- Stiffens the corner between a horizontal shelf and an upright plate that together carry a tool carousel.
- Datum: the corner where the shelf's top meets the plate's front face, on the gusset's mid-plane.
- Shelf: reaches 131 mm forward. M6 screws from below at 36 and 102 mm from the plate, reaching 12.5 mm up; a 6 mm dowel at 118 mm, standing 10 high.
- Plate: 149 mm high. M6 screws from behind at heights of 56 and 94 mm, reaching 12.5 mm forward.
- A reducer's flange begins 23.5 mm to one side of the mid-plane.
- Load: 280 N hanging from the shelf, 66 mm in front of the plate and 83.5 mm to that same side.
- Yearly need: 500.

The load makes 280 x 0.066 = 18 N m at the plate's face. A web that is deep at the plate and shallow at the front follows that moment, so the piece is 112 high at the back and 48 at the toe. It is 129 long, nearly the whole shelf.

At 22 mm thick it leaves 12.5 mm to the reducer's flange and 8 mm of metal on each side of an M6 thread. The threads are blind, 14 deep, for screws that reach 12.5.

It has to hold shelf and plate at a right angle, so both seating edges are milled in one pass from 6061-T6 plate. Because it seats on both, a round dowel hole would fight the plate's face. The dowel gets a slot instead, 3 mm longer than its width towards the plate. It fixes the gusset sideways only.

CAD program (CadQuery, mm):

```python
"""Gusset. The origin is on the shelf's top, 66 mm in front of the plate's front face; y points to the plate and z up."""

import cadquery as cq

TAP_DRILL = {4: 3.3, 5: 4.2, 6: 5, 8: 6.8}
THREAD_DEPTH = {4: 10, 5: 13, 6: 14, 8: 17}  # of blind threads
DRILL_DEPTH = {4: 12.5, 5: 15.5, 6: 17, 8: 21}
PLATE_T = 19
SHELF_BACK = 85
UPRIGHT_Y = SHELF_BACK - PLATE_T
GUSSET_T = 22
GUSSET_FRONT = -63
GUSSET_H = 112
GUSSET_TOE = 48
GUSSET_SCREWS_Y, GUSSET_DOWEL_Y, GUSSET_SCREWS_Z = (-36, 30), -52, (56, 94)  # the last pair are heights, of the screws from the plate
DOWEL_D = 6
DOWEL_HOLE = 12
DOWEL_SLOT = 3
DOWEL_SLIP_D = DOWEL_D + 0.03
GUSSET_SHAPE = [(GUSSET_FRONT, 0), (UPRIGHT_Y, 0), (UPRIGHT_Y, GUSSET_H), (GUSSET_FRONT, GUSSET_TOE)]


def tapped(face, points, m):
    """Blind threads, with the tap drill's hole beyond them."""
    places = face.pushPoints(points)
    threads = places.circle(m / 2).extrude(THREAD_DEPTH[m])
    drills = places.circle(TAP_DRILL[m] / 2).extrude(DRILL_DEPTH[m])
    return threads.union(drills)


# both workplanes look into the gusset
underside = cq.Workplane("XY")
back = cq.Workplane("XZ", origin=(0, UPRIGHT_Y, 0))

dowel_slot = (
    underside.center(0, GUSSET_DOWEL_Y)
    .slot2D(DOWEL_SLOT + DOWEL_SLIP_D, DOWEL_SLIP_D, 90)
    .extrude(DOWEL_HOLE)
)

gusset = (
    cq.Workplane("YZ")
    .polyline(GUSSET_SHAPE)
    .close()
    .extrude(GUSSET_T / 2, both=True)
    .cut(tapped(underside, [(0, y) for y in GUSSET_SCREWS_Y], 6))
    .cut(dowel_slot)
    .cut(tapped(back, [(0, z) for z in GUSSET_SCREWS_Z], 6))
)

result = gusset
```
